- Moving half of a regulator's main air valve. It must also cancel the supply pressure's push on the seat.
- Datum: the valve seat, a ring of Ø12 to Ø13 facing down.
- A rubber face, 1.2 mm thick, is moulded on the poppet at about 170 °C and is to be pressed 0.2 mm into the seat.
- Chamber round it: Ø20.5, with air flowing past.
- Cup below: its rim is at −6 mm, with a straight Ø12 bore from −7 to −12.5 mm. Seal: a bought O-ring, 9 × 1.5 mm.
- Return spring: 8.4 mm inside, 10.6 outside, top end at −11 mm, 30 N.
- Stem: sits at +2 mm on the axis. It has a Ø3.3 split pin whose Ø4.2 barbs catch 4.6 mm lower, and it leads air down through the poppet.
- Stroke 1.5 mm down; up to 1.0 MPa across the seal.
- 100,000 a year.

The rubber goes on at about 170 °C, close to where acetal melts, so the poppet is metal. Aluminium is light and turns quickly from bar. Disc, tail, groove and hole come from one chucking, which keeps the piston in line with the seat.

The disc is Ø15 × 2.5 mm: it covers the seat by 1 mm all round and leaves a wide ring for the air. A Ø5 nose, 3 mm high, passes through the rubber and gives the stem a hard face at +2 mm.

The Ø11.8 tail runs in the Ø12 bore and ends at −11 mm on the spring. Its groove is Ø9.5 × 2 mm, centred at −8.5 mm, so the O-ring stays in the straight part of the bore over the whole stroke. The ring is squeezed by about 15%, because this seal parts inlet from outlet.

The hole is Ø3.5 for 4.5 mm and then Ø4.5, which makes the ledge for the stem's barbs and the way for the air.

The model, in CadQuery:

```python
"""Poppet, shut; z = 0 is the disc's metal face under the rubber, 1 mm below the valve seat."""

import cadquery as cq

SOCKET_D, SOCKET_L, TAIL_BORE = 3.5, 4.5, 4.5  # through the poppet
POPPET_D = 15
POPPET_T = 2.5
NOSE_D, NOSE_H, TAIL_D, TAIL_L = 5, 3, 11.8, 7.5  # the tail is a piston that balances the seat
TAIL_GROOVE = (9.5, 2)
TAIL_SEAL = -7.5
TAIL_CHAMFER = 0.3
TAIL_END = -POPPET_T - TAIL_L

groove, width = TAIL_GROOVE
seal_groove = (
    cq.Workplane("XY", origin=(0, 0, TAIL_SEAL - width / 2))
    .circle(POPPET_D / 2)
    .circle(groove / 2)
    .extrude(width)
)

result = (
    cq.Workplane("XY")
    .circle(POPPET_D / 2)
    .extrude(-POPPET_T)
    .faces("<Z")
    .workplane()
    .circle(TAIL_D / 2)
    .extrude(TAIL_L)
    .faces("<Z")
    .edges()
    .chamfer(TAIL_CHAMFER)
    .cut(seal_groove)
    .faces(">Z")
    .workplane()
    .circle(NOSE_D / 2)
    .extrude(NOSE_H)
    .faces("<Z")
    .workplane()
    .cboreHole(SOCKET_D, TAIL_BORE, NOSE_H - SOCKET_L - TAIL_END)
)
```
